- Leads the exhaust of a drone's engine out of the tail and away from its cooler.
- Datum: where the pipe begins on the silencer's spout; y runs aft. The spout is 56.6 mm across and reaches to y = 50. A stepped band clamp, 57 to 60 mm, closes the joint.
- The tail wall is at y = 186 and has a 90 mm hole round the pipe's axis. A heat sleeve 4 mm thick, 250 mm long, covers the pipe there.
- Engine and silencer rock on rubber mounts.
- The cooler's flank is 48 mm to one side of the axis, from y = 220 to 636. It draws air from above, starting 54 mm over the axis.
- Hot exhaust inside, rain outside.
- One per drone: 30 a year.

The gas must not reach the air above the cooler, so the pipe leaves the body straight and then turns down by 45°. Its end is 116 mm below the axis and points down and aft.

The clamp and spout call for 60 mm outside and 57 mm inside, so the tube is 60 x 1.5. I use 304 stainless, which takes the heat and the rain without a coating. The pipe weighs about 1.1 kg, and the clamped joint on the spout carries it.

The first 275 mm are straight. That covers the clamp and the whole heat sleeve, and passes the wall with 11 mm free round the sleeve for the engine to rock. Then comes one bend of 180 mm radius, three diameters, which a mandrel bender makes without flattening the tube. A 90 mm straight end gives the gas its direction. One bend and two square cuts are all the work, with no weld.

The model, in CadQuery:

```python
"""Tail pipe."""

import math
import cadquery as cq

PIPE_D = 60
PIPE_WALL = 1.5
PIPE_STRAIGHT, PIPE_R, PIPE_ANGLE, PIPE_END = 275, 180, 45, 90  # bent down, so that the radiator never breathes exhaust


def polar(r, angle):
    return r * math.cos(math.radians(angle)), r * math.sin(math.radians(angle))


PIPE_WAY = polar(1, -PIPE_ANGLE)  # (y, z)
PIPE_BEND_END = (PIPE_STRAIGHT - PIPE_R * PIPE_WAY[1], PIPE_R * (PIPE_WAY[0] - 1))

path = (
    cq.Workplane("YZ")
    .moveTo(0, 0)
    .lineTo(PIPE_STRAIGHT, 0)
    .tangentArcPoint(PIPE_BEND_END, relative=False)
    .lineTo(PIPE_BEND_END[0] + PIPE_WAY[0] * PIPE_END, PIPE_BEND_END[1] + PIPE_WAY[1] * PIPE_END)
)

pipe = (
    cq.Workplane("XZ")
    .circle(PIPE_D / 2)
    .circle(PIPE_D / 2 - PIPE_WALL)
    .sweep(path)
)

result = pipe
```
